Needed: 800 a year of the fixed axle that carries a road wheel inside a robot's track belt. Distances run outward from the outer face of the swing arm that holds it.

- The arm is 14.8 mm thick, with a 10 H7 hole. The axle must never turn or creep in it.
- Behind the arm, after a 1 mm gap, is a 6.35 mm side plate with a curved slot 10.8 mm wide. Its ends must stop the arm's swing, and nothing may stand out of its far side.
- Two sealed 6000 bearings (10 × 26 × 8) sit in the wheel, at 4.35 to 12.35 and 58.85 to 66.85 mm. Their inner rings slide on the axle.
- An M6 screw with an 18 mm washer keeps the wheel on.
- Load: up to 150 N at 36 mm. Wet and gritty.

The axle is a cantilever: 150 N at 36 mm bends it with 5.4 N m at the arm's face, or 55 MPa in a 10 mm section. Stainless 303 carries that, resists the wet and turns cleanly.

One piece does three jobs. The tail is 10.03 mm, knurled under the shoulder and pressed through the arm; it runs on 5.35 mm into the side plate's slot, so the swing needs no separate stop. A 14 mm collar, 4.35 mm long, ends the press and sets the inner bearing clear of the arm. The journal is 9.98 mm, so the rings slide on by hand and a wheel can be changed without a puller.

The end stands 0.7 mm past the outer bearing. The washer therefore tightens on the axle and leaves the wheel free to turn. The M6 thread is 15 mm deep.

The model, in CadQuery:

```python
"""Road axle. z counts from the swing arm's outer face. It is pressed through the arm."""

import math
import cadquery as cq

SIDE_T = 6.35  # 6061 side plates
PITCH = {3: 0.5, 4: 0.7, 5: 0.8, 6: 1.0, 8: 1.25}
AXLE_PRESS = 0.03
JOURNAL_PLAY = 0.02
LEAD = 0.5  # lead-in chamfer
SIDE_Y = 168  # inner face of a side plate
SIDE_OUT = SIDE_Y + SIDE_T
TRACK_Y = 223
BELT_W = 75
PULLEY_Y = TRACK_Y - BELT_W / 2
END_TAP = 15  # M6 in the end of each shaft and axle
INNER_SEAT, OUTER_SEAT, END_PLAY = 2, 3.5, 0.7  # bearings below a wheel's faces
AXLE_END_Y = PULLEY_Y + BELT_W - OUTER_SEAT + END_PLAY
ROAD_W = 68
ROAD_Y = PULLEY_Y + BELT_W - ROAD_W
ROAD_AXLE_D, ROAD_TAIL_Y = 10, SIDE_Y + 1
SWING_T = 14.8
BUSH_FLANGE = 1
SWING_Y = SIDE_OUT + BUSH_FLANGE


def tapped_hole(z, m, depth):
    """A tapped hole down from z, that ends in the point of a 118 degree drill."""
    drill = (m - PITCH[m]) / 2
    bottom = z - depth - 3 * PITCH[m]
    return (
        cq.Workplane("XZ")
        .polyline([
            (0, z),
            (m / 2, z),
            (m / 2, z - depth),
            (drill, z - depth),
            (drill, bottom),
            (0, bottom - drill / math.tan(math.radians(59))),
        ])
        .close()
        .revolve(360, (0, 0), (0, 1))
    )


# the knurl under its shoulder is drawn plain
face, tight, d = SWING_Y + SWING_T, ROAD_AXLE_D + AXLE_PRESS, ROAD_AXLE_D - JOURNAL_PLAY
tail, shoulder, end = ROAD_TAIL_Y - face, ROAD_Y + INNER_SEAT - face, AXLE_END_Y - face

result = (
    cq.Workplane("XY", origin=(0, 0, tail))
    .circle(tight / 2)
    .extrude(-tail)
    .faces("<Z").edges().chamfer(LEAD)
    .faces(">Z").workplane()
    .circle(14 / 2)
    .extrude(shoulder)
    .faces(">Z").workplane()
    .circle(d / 2)
    .extrude(end - shoulder)
    .faces(">Z").edges().chamfer(LEAD)
    .cut(tapped_hole(end, 6, END_TAP))
)
```
